This piece joins a robot arm's tube to its shoulder gear and must pass 280 N m at peak. Take the gear's output face and axis as datum. The face has a 26 mm pilot standing 3 mm proud and eight M6 threads on a 48 mm circle. Midway between these, on a 40 mm circle, eight M8 screws from inside the gear end 0.2 mm short of the face. Flush round it lies a bearing's inner ring, 60 mm in bore, which must be held in. A fixed cover ring, 71 mm inside and 91 outside, stands out 5.7 mm with its screw heads. Behind the face the gear's case is 91 mm across, then 113 from 34 mm back. The tube's square flange, 64 mm with M6 screws on a 52 mm square, sits 64 mm along the arm, 50 mm to one side and centred 20 mm behind the face. Outdoor use, 30 a year.

The tube lies beside the gear's case, behind the face that drives it, so the bracket is a 12 mm plate over the gear with a block reaching back 52 mm to the tube. Milled from one block of 6061-T6, it has no joint between the two.

A 64 mm boss passes through the fixed cover ring, seats on the output and overlaps the bearing ring by 2 mm all round. It is 6.5 mm high, which lifts the plate just clear of the cover's screw heads. A 115 mm bore through the block leaves 1 mm round the case's flange.

Eight M6 screws drive by friction: 8 × 10 kN × 0.15 × 24 mm = 288 N m, just above the peak, so their tightening torque matters. Their heads are sunk 6 mm, leaving 12.5 mm clamped. An 8 mm deep pocket beside the hub takes out weight. The tube's flange gets four M6 threads.

The part in CadQuery (millimetres):

```python
"""Shoulder bracket. The gear's axis is z; its output face lies at z = -80, with the gear toward +z. x runs along the arm, y to the tube's side."""

import math
import cadquery as cq


def polar(radius, angle, at=(0, 0)):
    return at[0] + radius * math.cos(math.radians(angle)), at[1] + radius * math.sin(math.radians(angle))


def corners(x, y, at=(0, 0)):
    return [(at[0] + i * x, at[1] + j * y) for i, j in ((1, 1), (-1, 1), (-1, -1), (1, -1))]


LEAD_IN = 0.5
PITCH = {2.5: 0.45, 3: 0.5, 4: 0.7, 5: 0.8, 6: 1, 8: 1.25, 10: 1.5, 12: 1.5, 16: 1.5, 20: 1, 22: 1.5, 35: 1.5, 36: 1.5}
CORE = {2.5: 2.05, 3: 2.5, 4: 3.3, 5: 4.2, 6: 5, 8: 6.8, 10: 8.5, 12: 10.5, 16: 14.5, 35: 33.5, 36: 34.5}
CLEAR = {2.5: 2.9, 3: 3.4, 4: 4.5, 5: 5.5, 6: 6.6, 8: 9, 12: 12.2}
CUP_BORE = 26
GEAR_CASE_END = -55
GEAR_CAP_T = 4
GEAR_FLANGE_D = 113
BEARING_SHOULDERS = (64, 71)
BRACKET_GRIP = 12.5
SHOULDER_BACK = -25
TUBE_BACK = 50
LOWER_PLANE = -60
SOCKET_FROM = 64
SOCKET_FLANGE = 64
SOCKET_SCREWS = corners(26, 26, (TUBE_BACK, LOWER_PLANE))


def tap(body, points, d, depth):
    """A blind thread in the socket's face, with its core hole two pitches deeper."""
    socket = cq.Workplane("YZ", origin=(SOCKET_FROM, 0, 0))
    body = body.copyWorkplane(socket).pushPoints(points).hole(d, depth)
    return body.copyWorkplane(socket).pushPoints(points).hole(CORE[d], depth + 2 * PITCH[d])


hub_face, half = SHOULDER_BACK + GEAR_CASE_END, SOCKET_FLANGE / 2
face = hub_face - GEAR_CAP_T - 2.5
outside = face - 12

arm = (
    cq.Workplane("XY", origin=(0, 0, outside))
    .polyline([(SOCKET_FROM, TUBE_BACK - half), (SOCKET_FROM, TUBE_BACK + half), (SOCKET_FROM - 15, TUBE_BACK + half), (SOCKET_FROM - 26, TUBE_BACK + 21),
               (-53, TUBE_BACK + 19), (-53, 36), polar(36, 205), polar(36, -35)])
    .close()
    .extrude(12)
    .edges(cq.selectors.NearestToPointSelector((SOCKET_FROM - 26, TUBE_BACK + 21, outside + 6)))
    .fillet(10)
)
disc = cq.Workplane("XY", origin=(0, 0, outside)).circle(36).extrude(12)
flange = cq.Workplane("XY", origin=(SOCKET_FROM - 15, TUBE_BACK - half, LOWER_PLANE - half)).box(
    15, SOCKET_FLANGE, SOCKET_FLANGE, centered=False
)
pocket = (
    cq.Workplane("XY", origin=(0, 0, outside))
    .polyline([(-47, 38), (26, 38), (26, 64), (-47, 63)])
    .close()
    .extrude(8)
    .edges("|Z")
    .fillet(8)
)
notch = cq.Workplane("XY", origin=(0, 0, face)).circle((GEAR_FLANGE_D + 2) / 2).extrude(SOCKET_FLANGE)

hub = (
    cq.Workplane("XY", origin=(0, 0, face))
    .circle(BEARING_SHOULDERS[0] / 2)
    .extrude(hub_face - face)
    .faces(">Z")
    .workplane(origin=(0, 0, hub_face))
    .hole(CUP_BORE, 3.5)
    .faces(">Z")
    .edges(cq.selectors.RadiusNthSelector(0))
    .chamfer(LEAD_IN)
    .faces(">Z")
    .workplane(origin=(0, 0, hub_face))
    .polarArray(20, 0, 360, 8)
    .hole(CLEAR[8], 1)  # room for the tips of the gear's M8 screws
)

bracket = (
    arm.union(disc)
    .union(flange)
    .cut(pocket)
    .cut(notch)
    .union(hub)
    .faces("<Z")
    .workplane(origin=(0, 0, outside))
    .polarArray(24, 22.5, 360, 8)
    .cboreHole(CLEAR[6], 1.5 * 6 + 2, hub_face - BRACKET_GRIP - outside)
)
bracket = tap(bracket, SOCKET_SCREWS[:3], 6, 15)
bracket = tap(bracket, SOCKET_SCREWS[3:], 6, 17)  # this one runs out in the notch

result = bracket
```
